The same small pinion serves two gear motors in a prosthetic arm, at the wrist and in the hand. That makes 400 a year.

- Shaft: 3 mm, with a flat 1 mm from its axis.
- Mating wheels: module 0.5, 20°, profile shift −0.3. One has 40 teeth at 13.5 mm centres, the other 52 at 16.5 mm.
- Along the shaft, from the pinion's motor end: the wheels lie between 0.1 and 4.6 mm. A bronze bush with a 4.5 mm bore lies between 5.35 and 7.9 mm, and should take the side load off the gearhead.
- Torque: 0.36 N m in normal use, up to 0.53 N m when an overload clutch slips.
- Greased, and reversed at every move.
- It must not work loose on the shaft.

Both centre distances give 14 teeth. That few would be undercut by the hob, so the teeth are shifted by +0.3, which also balances the wheels' −0.3 and keeps the centres.

At 0.53 N m the tooth force is 0.53 / 0.0035 = 150 N. It falls on 14 teeth that turn several times for each turn of the wheel, so they wear first: hence 16MnCr5, hobbed and case-hardened. The toothed part is 4.7 mm long and covers either wheel's full width.

A plain hub carries on to 7.7 mm and runs in the bush. It is ground to 4.42 mm, which leaves 0.08 mm of play, so the motor's own bearing and the bush do not fight.

The bore is a D, 0.03 mm over the shaft. The flat drives, and retaining compound fills the gap against reversing. The hub's wall is 0.7 mm.

CAD program (build123d, mm):

```python
"""Motor pinion."""

import math
from build123d import *

FINE_MODULE, FINE_BACKLASH, FINE_SHIFT = 0.5, 0.04, 0.3
PINION_TEETH = 14
PINION_W = 4.7
HAND_MOTOR_SHAFT = (3, 1, 10.3)
BOND = 0.03
PINION_HUB_D = 4.42
PINION_L = 7.7


def polar(r, angle, about=(0, 0)):
    return (about[0] + r * math.cos(math.radians(angle)), about[1] + r * math.sin(math.radians(angle)))


def half_section(*corners):
    """The section of a turned piece, from (diameter, z) or (diameter, z, chamfer)."""
    spots, points = [Vector(c[0] / 2, 0, c[1]) for c in corners], []
    for k, (corner, spot) in enumerate(zip(corners, spots)):
        ends = (spots[k - 1], spots[(k + 1) % len(spots)])
        points += [spot + (end - spot).normalized() * corner[2] for end in ends] if len(corner) > 2 else [spot]
    return Face(Wire.make_polygon(points))


def gear_outline(module, teeth, backlash=FINE_BACKLASH, shift=0):
    """Involute teeth of 20 degrees, one of them centred on +x."""
    pitch = module * teeth / 2
    base, root, tip = pitch * math.cos(math.radians(20)), pitch - module * (1.25 - shift), pitch + module * (1 + shift)
    involute = lambda r: math.tan(a := math.acos(min(base / r, 1))) - a
    thick = module * (math.pi / 2 + 2 * shift * math.tan(math.radians(20))) - backlash
    half = lambda r: math.degrees(thick / 2 / pitch + involute(pitch) - involute(r))
    edges, step, middle = [], 360 / teeth, (max(root, base) + tip) / 2
    for k in range(teeth):
        spot = lambda r, side, turn=0: polar(r, (k + turn) * step + side * half(r))
        foot = max(root, base)
        for side in (-1, 1):
            edges.append(Edge.make_three_point_arc(spot(foot, side), spot(middle, side), spot(tip, side)))
            if root < base:
                edges.append(Edge.make_line(spot(root, side), spot(foot, side)))
        edges.append(Edge.make_three_point_arc(spot(tip, -1), spot(tip, 0), spot(tip, 1)))
        edges.append(Edge.make_three_point_arc(spot(root, 1), spot(root, 0, 0.5), spot(root, -1, 1)))
    return Face(Wire(edges))


def d_section(d, flat):
    """A round with one flat, on -x."""
    y = math.sqrt(d * d / 4 - flat * flat)
    return Face(Wire([Edge.make_three_point_arc((-flat, -y), (d / 2, 0), (-flat, y)), Edge.make_line((-flat, y), (-flat, -y))]))


def pinion_bore(shaft):
    return d_section(shaft[0] + BOND, shaft[1] + BOND / 2)


shaft = HAND_MOTOR_SHAFT
width = PINION_W
hub_d = PINION_HUB_D
length = PINION_L

with BuildPart() as wheel:
    extrude(gear_outline(FINE_MODULE, PINION_TEETH, shift=FINE_SHIFT), width, dir=(0, 0, 1))
    revolve(half_section((0, width), (hub_d, width), (hub_d, length, 0.3), (0, length)), Axis.Z)
    extrude(pinion_bore(shaft), length, dir=(0, 0, 1), mode=Mode.SUBTRACT)

result = wheel.part
```
